The rear sockets of a bench balance sit on a circuit board, behind a notch in the plastic housing. Design the panel that fills the notch round them and takes a cable lock.

Datum: the board's top face, on the centre line. Seen from behind the balance, x runs to the left.
- Supply jack for a 5.5 mm plug: x -36, 6.5 mm up.
- USB-C sockets: x -20 and -4, 1.6 mm up.
- Nine-pin D-sub with screw locks 25 mm apart: x 22, 6.3 mm up.
- Lock slot 3 x 7 mm: x 50, 4.4 mm up, with a flat for a 22 mm lock head.

The notch is 122 mm wide at the top, widening to about 125 at the bottom, and its top edge is 15.4 mm up, with 11 mm corners. The base's edge is about 7.5 mm below the datum. The board is 1.6 mm thick and ends 1 mm before the panel; its rear M3 screws, at x ±64, are 9 mm before the panel's outer face. Their posts will suit your part.

Plugs push with 20 N. 4,000 a year.

A lock needs metal round its slot, and hands and plugs rub the panel, so it is 1 mm stainless 304: laser-cut, bent and polished, with cut edges rounded to 0.3 mm.

It needs no fasteners of its own. Two 10 mm tabs bend forward under the board and are clamped by the board's rear screws, which also ties the panel to the sockets it must line up with. Slots 1.5 mm wide free the tabs from the middle, which runs on down to 6.6 mm below the datum.

The panel, 138 mm wide, overlaps the notch by at least 6 mm beside the sockets and 1 mm at the top. Below each tab a gap about 5 mm square stays open.

The USB openings are 13 x 7.5 mm, to admit the plugs' bodies, and leave a 3 mm web between them. The D-sub's opening, 32 x 10.5 mm, also frees its screw locks and ends 1 mm short of the lock head. How hard a lock can be pulled is to be tested.

The model, in FreeCAD:

```python
"""Socket plate.

z is the height above the bench: the brief's datum, the board's top face, is at z = BOARD_TOP, 22.6.
y runs towards the back, and the panel's outer face is at y = PLATE_Y.
"""

import math

import FreeCAD as App
import Part
from FreeCAD import Vector

M3_CLEAR = 3.4
EDGE_BREAK = 0.3  # on cut sheet that a hand meets


def both(x, y):
    return [(-x, y), (x, y)]


NOTCH_W, NOTCH_TOP, LOCK_ROOM = 122, 38, 11  # for the sockets at the back, and a lock's head 22 across
BOARD = (140, 43, 1.6)
BOARD_Z = 21
BOARD_TOP = BOARD_Z + BOARD[2]
BOARD_SCREWS = both(65, 71) + both(64, 102)
PLATE_Y, PLATE_T, PLATE_W, PLATE_Z, PLATE_R, TAB_W = 111, 1, 138, (16, 39), 15, 10
SOCKETS = {"supply": -36, "usb 1": -20, "usb 2": -4, "serial": 22, "lock": NOTCH_W / 2 - LOCK_ROOM}  # x of each, at the back
SERIAL_H = 6.3
SERIAL_PITCH = 25


def outline(points):
    """A face through points (x, y); a third number rounds that corner, which must be square."""
    corners = [Vector(p[0], p[1], 0) for p in points]
    turns = []
    for i, (point, corner) in enumerate(zip(points, corners)):
        radius = point[2] if len(point) == 3 else 0
        back = (corners[i - 1] - corner).normalize() * radius
        ahead = (corners[(i + 1) % len(corners)] - corner).normalize() * radius
        middle = corner + (back + ahead) * (1 - math.sqrt(0.5))
        turns.append((radius, corner + back, middle, corner + ahead))
    edges = []
    for i, (radius, start, middle, end) in enumerate(turns):
        edges.append(Part.LineSegment(turns[i - 1][3], start).toShape())
        if radius:
            edges.append(Part.Arc(start, middle, end).toShape())
    return Part.Face(Part.Wire(edges))


def mirrored(half):
    return half + [(-x, *rest) for x, *rest in reversed(half)]


def upright(points, y, depth):
    """An outline in x and z, extruded from y towards the front."""
    face = outline(points)
    face.Placement = App.Placement(Vector(0, y, 0), App.Rotation(Vector(1, 0, 0), 90))
    return face.extrude(Vector(0, -depth, 0))


def opening(x, z, width, height, radius=0):
    w, h = width / 2, height / 2
    points = [(x - w, z - h, radius), (x + w, z - h, radius), (x + w, z + h, radius), (x - w, z + h, radius)]
    return upright(points, PLATE_Y + PLATE_T, 3 * PLATE_T)


def socket_plate_sheet():
    """Its two tabs lie under the board's rear screws. Openings: DC jack 5.5 x 2.1, two USB-C plugs, D-sub DE-9, lock slot 3 x 7."""
    tab_z, (x, y) = BOARD_Z - PLATE_T, BOARD_SCREWS[3]
    profile = outline([(y - 5, tab_z), (PLATE_Y, tab_z, 2 * PLATE_T), (PLATE_Y, PLATE_Z[1]), (PLATE_Y - PLATE_T, PLATE_Z[1]), (PLATE_Y - PLATE_T, BOARD_Z, PLATE_T), (y - 5, BOARD_Z)])
    # x and y of the profile become y and z
    profile.Placement = App.Placement(Vector(-PLATE_W / 2, 0, 0), App.Rotation(Vector(1, 1, 1), 120))
    plate = profile.extrude(Vector(PLATE_W, 0, 0))
    top_corners = [e for e in plate.Edges if abs(e.CenterOfMass.z - PLATE_Z[1]) < 0.01 and e.Length < 2 * PLATE_T]
    plate = plate.makeFillet(PLATE_R, top_corners)

    gap_w, gap_top = PLATE_W - 2 * TAB_W, BOARD_Z + 3
    plate = plate.cut(Part.makeBox(gap_w, 300, 2 * gap_top, Vector(-gap_w / 2, -150, -gap_top)))
    apron = upright(mirrored([(PLATE_W / 2 - TAB_W - 1.5, PLATE_Z[0], 1), (PLATE_W / 2 - TAB_W - 1.5, gap_top)]), PLATE_Y, PLATE_T)
    plate = plate.fuse(apron).removeSplitter()

    cuts = [
        opening(SOCKETS["supply"], BOARD_TOP + 6.5, 10, 13.5),
        opening(SOCKETS["usb 1"], BOARD_TOP + 1.6, 13, 7.5, 2),
        opening(SOCKETS["usb 2"], BOARD_TOP + 1.6, 13, 7.5, 2),
        opening(SOCKETS["serial"], BOARD_TOP + SERIAL_H, SERIAL_PITCH + 7, 10.5, 2),
        opening(SOCKETS["lock"], NOTCH_TOP - LOCK_ROOM, 7, 3, 1),
    ]
    for sx, sy in both(x, y):
        cuts.append(Part.makeCylinder(M3_CLEAR / 2, 3 * PLATE_T, Vector(sx, sy, tab_z - PLATE_T)))
    return plate.cut(cuts).removeSplitter().Solids[0]


def at_bend(edge):
    """Whether an edge is one of the lines where a tab's bend runs into the flat sheet."""
    centre = edge.CenterOfMass
    return abs(centre.y - (PLATE_Y - 2 * PLATE_T)) < 0.01 or abs(centre.z - (BOARD_Z + PLATE_T)) < 0.01


sheet = socket_plate_sheet()
t = PLATE_T

result = sheet.makeFillet(EDGE_BREAK, [e for e in sheet.Edges if e.Length > 4 * t and not at_bend(e)])
Part.show(result)
```
